Behind a motor's rotor lie loose 2 mm power leads, which must never fall forward onto it. Back from the stator's rear face, the rotor's rivet heads end at 6.8 mm, a fixed bearing hub of 55 mm diameter begins at 10 mm, and the coil ends form a ring of 90 mm inside diameter as far as 18.5 mm. Two M3 threads face forward at 15 mm, opposite each other on a 66 mm circle, each in a 10 mm seat cut into a cast web 6.6 mm wide, which stands 0.8 mm proud between seat and hub; the place is hot, live at 200 V, and needs 20,000 a year.

The opening to close is the ring between the 55 mm hub and the 90 mm coil ends. A flat ring of 57 inside and 88 outside leaves gaps of about 1 mm, half a lead's thickness.

It is moulded in glass-filled, flame-retardant PBT, which insulates and stays stiff when warm. The plate is 1.6 mm thick. A rim 4 mm high at its edge stiffens it and points backward, so that leads rest inside it and don't slip over the edge. The front face is flat, and the mould parts there.

Two 3.4 mm holes take the M3 screws. Their heads stand 3 mm forward and still pass the rivets by 3.6 mm. A shallow notch in the bore beside each hole clears the proud web, so that the plate lies flat on its seats. It is 1.3 mm deep. At 0.8 mm it would pass the web's corners by only about 0.05 mm, while the screws' play in their holes lets the plate shift by 0.2 mm and ride up on the web. Now it passes them by 0.55 mm, or 0.35 mm with the play taken up, and 1.5 mm of plate is left between notch and screw hole. Web and seat close the notch from behind, but for 1 mm at each side of the web, half a lead's thickness.

The model, in build123d:

```python
"""Lead guard. Closes the ring between bearing hub and coil ends, so that no lead can reach the rotor; its rim points at the leads.
z runs back from the guard's front face, which lies 13.4 mm behind the stator's rear face."""

import math
from build123d import *

M3_CLEAR = 3.4
GUARD_D = 88
GUARD_BORE = 57
GUARD_T = 1.6
GUARD_RIM_H = 4
GUARD_PCD = 66
GUARD_ANGLE = 22.5
GUARD_BOSS_D = 6.6


def polar(r, angle):
    return r * math.cos(math.radians(angle)), r * math.sin(math.radians(angle))


def ring_of(pcd, count, first=0):
    return [polar(pcd / 2, first + k * 360 / count) for k in range(count)]


def outline(points, plane=Plane.XY):
    """A sketch through corners (x, y) or (x, y, corner radius)."""
    twice_area = sum(a[0] * b[1] - b[0] * a[1] for a, b in zip(points, points[1:] + points[:1]))
    points = points if twice_area > 0 else points[::-1]
    with BuildSketch(plane) as sketch:
        Polygon(*[p[:2] for p in points], align=None)
        for radius in {p[2] for p in points if len(p) > 2}:
            corners = [Vector(*p[:2]) for p in points if p[2:] == (radius,)]
            fillet([v for v in sketch.vertices() if any((Vector(v) - c).length < 1e-6 for c in corners)], radius)
    return sketch.sketch


def section(points):
    """The half section of a round piece, through corners (r, z) or (r, z, corner radius)."""
    return outline(points, Plane.XZ)


GUARD_HOLES = ring_of(GUARD_PCD, 2, GUARD_ANGLE)

r = GUARD_D / 2
with BuildPart() as guard:
    revolve(section([(GUARD_BORE / 2, 0), (r, 0), (r - 0.1, GUARD_RIM_H, 0.5), (r - GUARD_T + 0.1, GUARD_RIM_H, 0.5), (r - GUARD_T, GUARD_T, 0.6), (GUARD_BORE / 2, GUARD_T)]), Axis.Z)
    with PolarLocations(GUARD_BORE / 2, 2, GUARD_ANGLE):
        Box(2.6, GUARD_BOSS_D + 2, 2 * GUARD_RIM_H, mode=Mode.SUBTRACT)  # half of it cuts the plate: past the web's corners, with room for the screws' play
    with Locations(*GUARD_HOLES):
        Hole(M3_CLEAR / 2)

result = guard.part
```
